2,400 a year: this is the side plate of every elbow, knee and ankle fork in our patient simulator, two to a joint.

From the hinge axis, in mm: an M8 bolt at 0 presses the cheek onto a bush flange of 30 diameter. A 5 mm stop pin is pressed in at 19. The bone's solid end starts at 27, and 5 mm rivets hold cheek and bone together at 38 and 56. Before tightening, each cheek stands 0.05 off its bush, and the bolt must close that gap. A single disc spring gives 815 N, and nearly all of it should reach the bush, as it sets the joint's drag.

The knee is the worst case: 14 N·m on the stop in a jolt, shared by two cheeks. The shells leave 20 round the axis. Along the bone there is room to 67 from the axis, where the foot's pocket ends; the seats ground on the thigh and upper arm bones end at 68.

The cheek works as a spring as well as a plate. From the bone's end to the bolt, 27 mm stand free. At 3 mm thickness, bending that length by 0.05 mm takes about 105 N of the spring's 815. At 6 mm it would take eight times as much, about 840 N, and nothing would be left for friction. So it is 3 mm S355.

The round end has a radius of 16 mm, which covers the 30 mm flange. From there the plate tapers to 22 mm width at its far end, 66 mm from the axis.

On the stop, 14 N·m at 19 mm gives 737 N, half in each cheek: 368 / (5 × 3) = 25 MPa in the pin's hole. The rivets, 18 mm apart, see a similar pressure.

It is symmetrical, so left and right are the same piece. Laser cutting suits the flat outline; the pin's hole is reamed for its press fit, and the plate is zinc plated.

The model, in CadQuery:

```python
"""Hinge cheek."""

import cadquery as cq

PLAY = 0.1
CHEEK = 3
CHEEK_R = 16
HINGE_BOLT = 8
HINGE_PIN = 5
HINGE_PIN_R = 19
RIVET = 5
RIVETS = (38, 56)

END = RIVETS[1] + 10

result = (
    cq.Workplane("XY")
    .polyline([(0, CHEEK_R), (0, -CHEEK_R), (END, -11), (END, 11)])
    .close()
    .extrude(CHEEK)
    .union(cq.Workplane("XY").circle(CHEEK_R).extrude(CHEEK))
    .pushPoints([(0, 0)])
    .circle(HINGE_BOLT / 2 + PLAY)
    .cutThruAll()
    .pushPoints([(HINGE_PIN_R, 0)])
    .circle(HINGE_PIN / 2)
    .cutThruAll()
    .pushPoints([(x, 0) for x in RIVETS])
    .circle((RIVET + PLAY) / 2)
    .cutThruAll()
)
```
